- Joins the two legs of a rover's right bogie and hangs them on the pivot.
- Datum: the pivot axis, at the legs' common mid-plane.
- Legs: plastic pipes, 20 mm outside, aimed at the axis and ending 20 mm from it. One runs level forward; the other runs rearward, 33.6 degrees below level. Both are bonded, each with an M3 cross screw 32 mm from the axis.
- Inboard neighbour: its face lies 16 mm from the mid-plane. From it a stop lug stands out 7 mm, from radius 11.6 to 19, spanning 60 degrees and centred 17 degrees forward of straight down. Travel is 30 degrees each way.
- Pivot: a metal sleeve, 14 mm outside, bonded in. Its flange, 16 x 2 mm, has its inner face 3 mm outboard of the mid-plane. The bolt head on it is 13 x 5.5 mm and mustn't stand proud.
- Load: 106 N upward at a wheel 150 mm ahead of the axis. Sliding sideways adds 64 N outward at the ground, 188 mm below the axis.
- Wet lawns; one a year.

Both legs lie in one plane, square to the axis, so a short barrel with two sockets does the job. It is 32 mm across and 28 wide, which leaves a 2 mm running gap to the neighbour.

The lug needs 60 + 2 x 30 = 120 degrees, so a notch of that span is cut 5.6 mm into the inboard face, 0.6 deeper than the lug reaches. It ends at radius 19.6, just short of the pipes' ends at 20.

The sleeve's bore is 14.1 mm, for the bond. An outboard recess, 16.4 mm wide and 11 deep, takes flange and bolt head, with the head 3.5 mm below the face.

The sockets are 27 mm outside with 20.3 mm bores. At the front pipe's end the load gives 106 x 130 = 13,800 N mm; over the socket's 1,315 mm³ that is 10.5 MPa, even without the pipe's help. The slide, with its twist, raises this to about 15. Printed in PLA on its outboard face, the knuckle takes the bending along its layers.

The part in CadQuery (millimetres):

```python
"""Right bogie knuckle."""

from math import atan2, cos, degrees, radians, sin
import cadquery as cq

LEAD_IN = 0.5
FIT = 0.2  # play of a printed pocket, on the diameter
KNUCKLE, KNUCKLE_WIDTH, COLLAR = 32, 28, 2
BOGIE = cq.Vector(180, 233, 188)
FRONT_END = cq.Vector(330, BOGIE.y, BOGIE.z)  # where the pipe aims in the steering housing
KNEE = cq.Vector(55, BOGIE.y, 105)
BOGIE_SWING = 30
PIPE = 20
PIPE_HOLE = 3.2
SOCKET, SOCKET_PLAY, SOCKET_FLOOR, SOCKET_SCREW, SOCKET_MOUTH, SOCKET_FLATS, SOCKET_CHAMFER = 27, 0.3, 20, 32, 44, 25.6, 1
PIPES = {"Front pipe": (BOGIE, FRONT_END), "Middle pipe": (BOGIE, KNEE)}
LUG_ANGLE, LUG_LEAN, LUG_R, LUG_REACH, LUG_HEIGHT = 60, 17, 11.6, 19, 7  # the bogie's stop, under its knuckle, midway between its pipes
BOGIE_BOLT_SUNK = 9
SLEEVE, SLEEVE_FLANGE, SLEEVE_GLUE = 14, 16, 0.1  # bonded into the bogie's knuckle, so that the bolt clamps only metal


def polar(r, angle):
    return (r * cos(radians(angle)), r * sin(radians(angle)))


def heading(pipe):
    """The pipe's angle about the y axis, from the x axis."""
    start, end = PIPES[pipe]
    way = end - start
    return degrees(atan2(-way.z, way.x))


def socket_boss(start=0):
    """A socket's outside, along the x axis."""
    return (
        cq.Workplane("YZ", origin=(start, 0, 0))
        .circle(SOCKET / 2)
        .extrude(SOCKET_MOUTH - start)
        .faces(">X")
        .edges()
        .chamfer(SOCKET_CHAMFER)
    )


def socket_bore():
    """The pipe's bore, and the cross hole with its two spot faces."""
    r = (PIPE + SOCKET_PLAY) / 2
    bore = (
        cq.Workplane("XY")
        .polyline([
            (SOCKET_FLOOR, 0),
            (SOCKET_FLOOR, r),
            (SOCKET_MOUTH - LEAD_IN, r),
            (SOCKET_MOUTH, r + LEAD_IN),
            (SOCKET_MOUTH, 0),
        ])
        .close()
        .revolve(360, (0, 0, 0), (1, 0, 0))
    )
    screw = cq.Workplane("XZ", origin=(SOCKET_SCREW, 0, 0)).circle(PIPE_HOLE / 2).extrude(SOCKET / 2, both=True)
    bore = bore.union(screw)
    for s in (-1, 1):
        spot = cq.Workplane("XZ", origin=(SOCKET_SCREW, s * SOCKET_FLATS / 2, 0)).circle(7.5 / 2).extrude(-s * 3)
        bore = bore.union(spot)
    return bore


def sector(r0, r1, angle, y, height):
    """A piece of a ring that hangs under the y axis and leans forward."""
    middle = -90 + LUG_LEAN
    first, last = middle - angle / 2, middle + angle / 2
    return (
        cq.Workplane("XZ", origin=(0, y, 0))
        .moveTo(*polar(r0, first))
        .lineTo(*polar(r1, first))
        .threePointArc(polar(r1, middle), polar(r1, last))
        .lineTo(*polar(r0, last))
        .threePointArc(polar(r0, middle), polar(r0, first))
        .close()
        .extrude(height)
    )


half = KNUCKLE_WIDTH / 2

piece = (
    cq.Workplane("XZ", origin=(0, half, 0))
    .circle(KNUCKLE / 2)
    .extrude(KNUCKLE_WIDTH)
    .faces("<Y")
    .edges()
    .chamfer(1)
)
for pipe in ("Front pipe", "Middle pipe"):
    piece = piece.union(socket_boss(5).rotate((0, 0, 0), (0, 1, 0), heading(pipe)))
for pipe in ("Front pipe", "Middle pipe"):
    piece = piece.cut(socket_bore().rotate((0, 0, 0), (0, 1, 0), heading(pipe)))

piece = piece.cut(sector(LUG_R - 0.5, LUG_REACH + 0.6, LUG_ANGLE + 2 * BOGIE_SWING, half, LUG_HEIGHT - COLLAR + 0.6))

sleeve = cq.Workplane("XZ").circle((SLEEVE + SLEEVE_GLUE) / 2).extrude(half, both=True)
piece = piece.cut(sleeve)

# The flange's bore, with a lead-in
flange_r = SLEEVE_FLANGE / 2 + FIT
flange_floor = -half + BOGIE_BOLT_SUNK + COLLAR
flange = (
    cq.Workplane("XY")
    .polyline([
        (0, -half),
        (flange_r + LEAD_IN, -half),
        (flange_r, -half + LEAD_IN),
        (flange_r, flange_floor),
        (0, flange_floor),
    ])
    .close()
    .revolve(360, (0, 0, 0), (0, 1, 0))
)

result = piece.cut(flange)
```
